- The thigh-side member of a four-bar knee in a powered artificial leg.
- Datum: the knee drive's axis at mid-width; x back, z up, y across, knee straight.
- Top: a 52 mm square adapter on a face at z 144, centred at x 26, with four M6 on a 36 mm square. A cover is held by M4 screws at x −6 and 58.
- Main pivot at x 58, z 124: 12 mm pin, between side links whose inner faces are at y ±39.
- Rear pivot at x 51, z 45: 10 mm pin, between links whose inner faces are at y ±22.
- Both pins turn in flanged bushes, 1 mm in wall and flange.
- Extension stop: a 16 × 40 mm pad, centred at x −21, meets the block from below at z 111. Beside it, at y ±21.5 to ±27, metal lands 1 mm lower meet the block once the pad has given that much.
- Loads: 1130 N of body weight; 1.7 kN at the main pivot from the drive, all at one end; 2.8 kN on the stop.
- Keep clear of a drum of 45 mm radius round the datum, also as the knee bends to 123°.
- Keep clear of the ledge under the pad, from z 99 to 107 with its back edge at x −13. It swings with the side links, which turn 53° about the main pivot against the block.
- 150 a year.

Four interfaces at different widths hang on one plane, so I use a 10 mm web with wide features across it. It is milled from 7075-T6, mainly from its two sides.

The top bar is 11 mm thick and 50 mm wide, enough for the M6 square. It runs straight into the main boss, because the drive loads that boss at one end and would twist a bare web. The stop's nose is 8 mm thick and 50 mm wide, so it covers the whole pad and 3.5 mm of each metal land.

The bosses are 20 mm across, which leaves 3 mm round the main bushes and 4 mm round the rear ones. They end 1.05 mm short of the links at each side: the bush's flange and 0.05 mm of play. Each bush seat has a 1 mm chamfer for the bend under the flange.

A curved leg, about 23 mm wide, leads down to the rear pivot. At full bend the pad's ledge passes 1.5 mm in front of it, so the leg must not grow forward. A window, a 16 mm hole and a 26 mm bore under the adapter save weight.

The part in CadQuery (millimetres):

```python
"""Knee block."""

import math
import cadquery as cq

KNEE_X = -20
PIVOT_C = (51, 45)  # rear links to knee block
PIVOT_D = (58, 124)  # side links to knee block; the higher it lies, the less of the knee's moment is multiplied onto the gear
BUSH_LEAD_IN = 1  # clears the bend under the flange of an ISO 3547 bush
PITCH = {2.5: 0.45, 3: 0.5, 4: 0.7, 5: 0.8, 6: 1, 8: 1.25}
SOCKET_X = 6
BLOCK_TOP = 144  # above the knee drive's axis
ADAPTER_SQUARE = 36
PYRAMID_BASE = 52
LINK_Y = 39
REAR_LINK_Y = 22
PIN_D = 10
MAIN_PIN_D = 12
BUSH_WALL, END_PLAY = 1, 0.05
BOSS_Y = REAR_LINK_Y - BUSH_WALL - END_PLAY
MAIN_BOSS_Y = LINK_Y - BUSH_WALL - END_PLAY
BLOCK_WEB, BLOCK_BAR_T, BLOCK_BAR_W, BLOCK_BOSS_R, BLOCK_CORE = 10, 11, 50, 10, (26, 13.5)
PYRAMID_X = SOCKET_X - KNEE_X
STOP_X = -21
STOP_Z = 107
STOP_PAD = (16, 40, 4)
NOSE_Z, NOSE_T, NOSE_X = STOP_Z + STOP_PAD[2], 8, (STOP_X - STOP_PAD[0] / 2, STOP_X + STOP_PAD[0] / 2)
BLOCK_RIMS = [
    (*PIVOT_C, BLOCK_BOSS_R), (71, 76, -20), (*PIVOT_D, BLOCK_BOSS_R), (60, BLOCK_TOP - 3, 3), (-8, BLOCK_TOP - 3, 3), (NOSE_X[0], NOSE_Z + NOSE_T, 0), (NOSE_X[0], NOSE_Z, 0),
    (2, NOSE_Z - 25, -25), (58, 78, 30)]
BLOCK_WINDOW = [(-6, 122, 4.5), (33, 122, 4.5), (33, BLOCK_TOP - BLOCK_BAR_T - 4.5, 4.5), (2, BLOCK_TOP - BLOCK_BAR_T - 4.5, 4.5)]
BLOCK_EYE = (42, 103, 8)  # a lightening hole
CAP_SCREW_X = (-6, 58)
BLEND = 4.5  # the inside corners that the cutter leaves


def belt(rims, reach):
    """A plate in the outline of a belt laid anticlockwise round circles (x, z, radius); a negative radius is a hollow."""
    runs = []
    for (x0, y0, r0), (x1, y1, r1) in zip(rims, rims[1:] + rims[:1]):
        way = math.atan2(y1 - y0, x1 - x0) + math.asin((r0 - r1) / math.hypot(x1 - x0, y1 - y0))
        out = (math.sin(way), -math.cos(way))
        runs.append(((x0 + out[0] * r0, y0 + out[1] * r0), (x1 + out[0] * r1, y1 + out[1] * r1)))
    outline = cq.Workplane("XZ", origin=(0, reach, 0)).moveTo(*runs[0][0])
    for (_, end), (onward, _) in zip(runs, runs[1:] + runs[:1]):
        outline = outline.lineTo(*end)
        if math.dist(onward, end) > 1e-6:
            outline = outline.tangentArcPoint(onward, relative=False)
    return outline.close().extrude(2 * reach)


def disc(x, z, r, reach):
    """A round boss or cutter along Y, reaching equally far to both sides."""
    return cq.Workplane("XZ", origin=(x, reach, z)).circle(r).extrude(2 * reach)


def bush_seats(x, z, bore, reach):
    """The cutter for a bore through a boss, with a lead-in at both ends."""
    r = bore / 2 + BUSH_WALL
    return (
        cq.Workplane("XY", origin=(x, 0, z))
        .polyline([
            (0, -reach), (r + BUSH_LEAD_IN, -reach), (r, -reach + BUSH_LEAD_IN),
            (r, reach - BUSH_LEAD_IN), (r + BUSH_LEAD_IN, reach), (0, reach)])
        .close()
        .revolve(360, (0, 0), (0, 1))
    )


def blend_arc(centre, start):
    """The middle and the end of a blend that runs from start onto the main boss."""
    centre, start, boss = cq.Vector(*centre), cq.Vector(*start), cq.Vector(*PIVOT_D)
    end = centre + (boss - centre).normalized() * BLEND
    middle = centre + (start + end - centre * 2).normalized() * BLEND
    return (middle.x, middle.y), (end.x, end.y)


ADAPTER_HOLES = [(x * ADAPTER_SQUARE / 2, y * ADAPTER_SQUARE / 2) for x in (-1, 1) for y in (-1, 1)]

half = PYRAMID_BASE / 2
block = (
    belt(BLOCK_RIMS, BLOCK_WEB / 2)
    .cut(belt(BLOCK_WINDOW, BLOCK_WEB))
    .cut(disc(*BLOCK_EYE, BLOCK_WEB))
)

# the bar runs into the main boss, which the drive link loads at one end
bar_x0, bar_x1, bar_z = PYRAMID_X - half, PIVOT_D[0] - 3, BLOCK_TOP - BLOCK_BAR_T
under_z = bar_z - BLEND
under_x = PIVOT_D[0] - math.sqrt((BLOCK_BOSS_R + BLEND) ** 2 - (under_z - PIVOT_D[1]) ** 2)
over_x = bar_x1 + BLEND
over_z = PIVOT_D[1] + math.sqrt((BLOCK_BOSS_R + BLEND) ** 2 - (over_x - PIVOT_D[0]) ** 2)
under_middle, under_end = blend_arc((under_x, under_z), (under_x, bar_z))
over_middle, over_end = blend_arc((over_x, over_z), (bar_x1, over_z))
bar = (
    cq.Workplane("XZ", origin=(0, BLOCK_BAR_W / 2, 0))
    .moveTo(bar_x0, bar_z)
    .lineTo(under_x, bar_z)
    .threePointArc(under_middle, under_end)
    .lineTo(*over_end)  # inside the boss
    .threePointArc(over_middle, (bar_x1, over_z))
    .lineTo(bar_x1, BLOCK_TOP)
    .lineTo(bar_x0, BLOCK_TOP)
    .close()
    .extrude(BLOCK_BAR_W)
    .edges("|Y and (<X or >Z)")
    .fillet(1)
)

nose = (
    cq.Workplane("XY", origin=(NOSE_X[0], 0, NOSE_Z))
    .box(NOSE_X[1] - NOSE_X[0], BLOCK_BAR_W, NOSE_T, centered=(False, True, False))
)
block = block.union(bar).union(nose)

# clean=False: merging the faces round the main boss spoils the solid
for (x, z), reach, pin in ((PIVOT_C, BOSS_Y, PIN_D), (PIVOT_D, MAIN_BOSS_Y, MAIN_PIN_D)):
    block = (
        block.union(disc(x, z, BLOCK_BOSS_R, reach), clean=False)
        .cut(bush_seats(x, z, pin, reach), clean=False)
    )

block = (
    block.copyWorkplane(cq.Workplane("XY", origin=(0, 0, BLOCK_TOP)))
    .pushPoints([(PYRAMID_X + x, y) for x, y in ADAPTER_HOLES])
    .hole(6, BLOCK_BAR_T + 2, clean=False)
    .pushPoints([(PYRAMID_X, 0)])
    .hole(*BLOCK_CORE, clean=False)
    # blind threads, with the tap drill's run-out
    .pushPoints([(x, 0) for x in CAP_SCREW_X])
    .hole(4, 8.5, clean=False)
    .pushPoints([(x, 0) for x in CAP_SCREW_X])
    .hole(4 - PITCH[4], 8.5 + 2 * PITCH[4], clean=False)
)

result = block
```
